A 2 kg drone stands on this leg, which also closes the round motor seat above it from below. Heights are from the ground, plan positions from the motor's axis. The seat is 35 mm across and open below at 100.5 mm. Two M3 motor screws rise at 9.5 mm to either side, in sleeves of 4.5 mm with 6.6 mm flanges that press upward at 100.5 mm; the arm's own bosses end at 103.5 mm. Two 2 mm screws come down 25.5 mm inboard, 5.75 mm to either side. From 17.5 to 29.3 mm inboard, a metal spar lies above 98.3 mm. The leg houses an antenna strip of 36 x 5 x 0.8 mm, upright and clear of metal, whose lead goes up into the arm. A bad landing puts 39 N on the foot, up to 30° off upright. Rain gets in and must get out. Yearly need: 200.

Leg and seat cover are one piece, so no joint between them has to carry the landing. I powder print it in PA12, which hides no antenna, and lay it down in the printer so that the layers run along the leg.

The leg tapers from 15 x 12 mm under the seat to 10.5 x 10 mm at the ground, with 2 mm walls. At 30° the foot is pushed sideways with 19.5 N, and over 95 mm that makes about 8 MPa at the top, well inside what PA12 bears.

The cover has a 3 mm floor, which stays 0.3 mm under the spar. Two 10 mm bosses rise to 103.5 mm and meet those of the arm, so the sleeves' flanges clamp nylon on nylon. Inside the leg, a web at 19 to 30 mm has a slot that holds the antenna upright from 22 mm. A 4.2 mm hole down through web and foot lets water out.

The part in build123d (millimetres):

```python
"""Front leg. z is the height from the ground; x runs outward along the arm, and the motor's axis stands at x = 114, y = 0."""

import functools
import math
from build123d import *

ADD, CUT, KEEP = Mode.ADD, Mode.SUBTRACT, Mode.INTERSECT
LOW = (Align.CENTER, Align.CENTER, Align.MIN)
SIDES = (-1, 1)
ARM_LENGTH = 114
ARM_Z, ARM_R, ARM_WALL, ARM_EDGE = 95, 8.25, 2, 2.5
ARM_ROOT_TOP, ARM_PEAK, PEAK_AT = 105.5, 116.5, 98
NECK_HALF, NECK_END, NECK_FLARE = 6.25, 12, 17
SEAT_R, SEAT_TOP, SEAT_EDGE, FLARE_R = 17.5, 111.5, 1.5, 12
SEAM_Z = 100.5
LID_FROM = 85
LID_SCREW_AT = 88.5
LID_SCREW_Y = 5.75
LID_FLOOR = 3
BOWL_R = 13.8
CHANNEL_W = 7
LEG_TOP, LEG_TIP, LEG_WALL = (15, 12), (10.5, 10), 2
LID_BOSS_Z, LID_BOSS_D = 103.5, 10
SLEEVE_D = 4.5
SLEEVE_FLANGE_D = 6.6
ANTENNA = (36, 0.8, 5)
LEG_ANTENNA_Z = 22
SHOULDER = 13.5
FLOOR_Z = 90.5
MOTOR_HOLES = (16, 19)
PILOT_2 = 1.6


def rounds(spots, d, start, end, mode=ADD, plane=Plane.XY):
    """Bosses or holes square to a plane, between two levels."""
    with Locations(*[plane.location * Pos(u, v, min(start, end)) for u, v in spots]):
        Cylinder(d / 2, abs(end - start), align=LOW, mode=mode)


def block(x0, x1, y0, y1, z0, z1, mode=ADD):
    with Locations(((x0 + x1) / 2, (y0 + y1) / 2, (z0 + z1) / 2)):
        Box(abs(x1 - x0), abs(y1 - y0), abs(z1 - z0), mode=mode)


def outline(points, radius=0, plane=Plane.XY):
    with BuildSketch(plane) as sketch:
        with BuildLine():
            Polyline(*points, close=True)
        make_face()
        if radius:
            fillet(sketch.vertices(), radius)
    return sketch.sketch


def raised(sketch, z0, z1, mode=ADD):
    extrude(Pos(0, 0, z0) * sketch, z1 - z0, dir=(0, 0, 1), mode=mode)


def arm_top(s):
    return ARM_ROOT_TOP + (ARM_PEAK - ARM_ROOT_TOP) * (s - 8) / (PEAK_AT - 8)


def arm_section(s, half, top, round_top, bottom=ARM_Z, round_bottom=ARM_EDGE):
    with BuildSketch(Plane.YZ.offset(s)) as section:
        with Locations((0, (top + bottom) / 2)):
            Rectangle(2 * half, top - bottom)
        fillet(section.vertices().group_by(Axis.Y)[-1], round_top)
        fillet(section.vertices().group_by(Axis.Y)[0], round_bottom)
    return section.sketch


FLARE_FROM = ARM_LENGTH - math.sqrt((SEAT_R + FLARE_R) ** 2 - (ARM_R + FLARE_R) ** 2)
FLARE_TO = FLARE_FROM + (ARM_LENGTH - FLARE_FROM) * FLARE_R / (SEAT_R + FLARE_R)


def arm_beam(start, end, wall=0.0):
    """The round-backed beam, which deepens toward the motor."""
    with BuildPart() as beam:
        loft([arm_section(s, ARM_R - wall, arm_top(s) - wall, ARM_R - 0.5 - wall, ARM_Z + wall, max(ARM_EDGE - wall, 1)) for s in (start, end)], ruled=True)
    return beam.part


@functools.cache
def arm_skin():
    """The beam flares into the round motor seat."""
    sections = []
    for k in range(9):
        u = k / 8
        s, ease = FLARE_FROM + u * (ARM_LENGTH - FLARE_FROM), u * u * (3 - 2 * u)
        half = ARM_R + FLARE_R - math.sqrt(FLARE_R ** 2 - (s - FLARE_FROM) ** 2) if s < FLARE_TO else math.sqrt(SEAT_R ** 2 - (ARM_LENGTH - s) ** 2)
        top = arm_top(s) + (SEAT_TOP - arm_top(s)) * ease ** 2
        sections.append(arm_section(s, half, top, ARM_R - 0.5 + (SEAT_EDGE - ARM_R + 0.5) * ease, ARM_Z, ARM_EDGE + (SEAT_EDGE - ARM_EDGE) * ease))
    with BuildPart() as skin:
        add(arm_beam(SHOULDER, FLARE_FROM))
        loft(sections)
        with BuildSketch(Plane.YZ.offset(ARM_LENGTH)):
            with Locations((0, (SEAT_TOP + ARM_Z) / 2)):
                RectangleRounded(2 * SEAT_R, SEAT_TOP - ARM_Z, SEAT_EDGE)
            split(bisect_by=Plane.YZ, keep=Keep.BOTTOM)
        revolve(axis=Axis((ARM_LENGTH, 0, 0), (0, 0, 1)), revolution_arc=180)
        for s in SIDES:
            raised(outline([(0, s * NECK_HALF), (NECK_END, s * NECK_HALF), (2 * NECK_FLARE - NECK_END, s * (2 * ARM_R - NECK_HALF)), (0, s * 12)]), FLOOR_Z, ARM_PEAK, CUT)
    return skin.part


SEAT = [(ARM_LENGTH, 0)]
LONG_PAIR = [(ARM_LENGTH, s * MOTOR_HOLES[1] / 2) for s in SIDES]
LID_SCREWS = [(LID_SCREW_AT, s * LID_SCREW_Y) for s in SIDES]


def seat_underside():
    """What closes a motor seat from below."""
    floor = ARM_Z + LID_FLOOR
    with BuildPart() as lid:
        add(arm_skin())
        block(LID_FROM, 140, -20, 20, FLOOR_Z, SEAM_Z, KEEP)
        with Locations((ARM_LENGTH, 0, floor)):
            Cone(BOWL_R - 0.3, SEAT_R - ARM_WALL, SEAM_Z - floor, align=LOW, mode=CUT)
        block(LID_FROM, ARM_LENGTH - 12, -CHANNEL_W / 2, CHANNEL_W / 2, floor, SEAM_Z, CUT)
        rounds(LONG_PAIR, LID_BOSS_D, floor, LID_BOSS_Z)
        rounds(LONG_PAIR, SLEEVE_D + 0.2, ARM_Z, LID_BOSS_Z, CUT)
        rounds(LONG_PAIR, SLEEVE_FLANGE_D + 0.3, ARM_Z, SEAM_Z, CUT)
        rounds(LID_SCREWS, PILOT_2, ARM_Z, SEAM_Z, CUT)
        rounds(SEAT, 4, ARM_Z, SEAM_Z, CUT)  # drain
    return lid.part


def leg_section(z, size, wall=0):
    with BuildSketch(Plane.XY.offset(z)) as section:
        with Locations(*SEAT):
            RectangleRounded(size[0] - 2 * wall, size[1] - 2 * wall, 4.2 - wall)
    return section.sketch


@functools.cache
def make_front_leg():
    with BuildPart() as leg:
        loft([leg_section(0, LEG_TIP), leg_section(ARM_Z, LEG_TOP)], ruled=True)
        fillet(leg.edges().group_by(Axis.Z)[0], 2)
        add(seat_underside())
        loft([leg_section(3, LEG_TIP, LEG_WALL), leg_section(ARM_Z + LID_FLOOR, LEG_TOP, LEG_WALL)], ruled=True, mode=CUT)
        # a web whose slot holds an antenna upright, and the drain
        rounds(SEAT, 9, LEG_ANTENNA_Z - 3, LEG_ANTENNA_Z + 8)
        with Locations((ARM_LENGTH, 0, LEG_ANTENNA_Z)):
            Box(ANTENNA[2] + 0.4, ANTENNA[1] + 0.2, ANTENNA[0], align=LOW, mode=CUT)
        rounds(SEAT, 4.2, 0, LEG_ANTENNA_Z + 8, CUT)
    return leg.part


result = make_front_leg()
```
